- This block takes the knocks at the rear of a pipe crawler's track cover, when the crawler reverses into something or is set down on its tail.
- Datum: the lower edge of the cover's flat rear wall, on its midline.
- The wall is 8 mm thick and 92 mm wide at its widest; its rounded top is 45 mm above the datum.
- Two M4 threads go through the wall, 22 mm above the datum and 20 mm either side of the midline.
- Knock: 35 kg at 0.16 m/s, about 0.45 J. No metal may stand at the striking face.
- It gets wet and muddy, and is hosed down.
- Room behind the wall: 40 mm.
- Needed: 20 a year.

Twenty a year won't pay for a mould, and the block should give a little without chipping, so I print it in PA12 powder and dye it black.

It is a plain block, 92 mm wide, 46 high and 22 thick. It starts 4 mm above the wall's lower edge and ends 5 mm above the cover's top, so the rounded, painted crown is shielded from behind. Seen from behind, its corners have an 8 mm radius, and the rear face has a 2 mm chamfer all round, because sharp printed edges would be the first to break.

The two screws sit in 8.5 mm counterbores 14 mm deep. That leaves 8 mm of nylon under each head, and an M4 by 16 then fills the 8 mm wall. The heads, 4 mm high, end 10 mm below the striking face, so a knock meets only plastic.

CAD program (OpenSCAD, mm):

```openscad
// Bumper. x = 0 is the wall's rear face, and x runs forward; z counts from the floor, so the datum, the wall's lower edge, lies at z = 62.

$fn = 96;
eps = 0.01;

CLEAR_4 = 4.5;
HOOD_HALF = 46;
BUMPER_T = 22;
BUMPER_LOW = 66;
BUMPER_TOP = 112;
BUMPER_CORNER = 8;
BUMPER_CHAMFER = 2;
BUMPER_SCREW_Y = 20;
BUMPER_SCREW_Z = 84;
BUMPER_WEB = 8;
SCREW_HEAD_D = 8.5;

// A rounded corner post, chamfered at its low end.
module corner_post() {
    cylinder(h = BUMPER_CHAMFER, r1 = BUMPER_CORNER - BUMPER_CHAMFER, r2 = BUMPER_CORNER);
    translate([0, 0, BUMPER_CHAMFER])
        cylinder(h = BUMPER_T - BUMPER_CHAMFER, r = BUMPER_CORNER);
}

module block() {
    hull()
        for (y = [-HOOD_HALF + BUMPER_CORNER, HOOD_HALF - BUMPER_CORNER],
             z = [BUMPER_LOW + BUMPER_CORNER, BUMPER_TOP - BUMPER_CORNER])
            translate([y, z, -BUMPER_T])
                corner_post();
}

// A hole of the given depth, in from the bumper's front face.
module drilled(d, depth) {
    translate([0, 0, -BUMPER_T - eps])
        cylinder(h = depth + eps, d = d);
}

module bumper() {
    rotate([90, 0, 90])
        difference() {
            block();
            for (y = [-BUMPER_SCREW_Y, BUMPER_SCREW_Y])
                translate([y, BUMPER_SCREW_Z, 0]) {
                    drilled(SCREW_HEAD_D, BUMPER_T - BUMPER_WEB);
                    drilled(CLEAR_4, BUMPER_T + eps);
                }
        }
}

bumper();
```
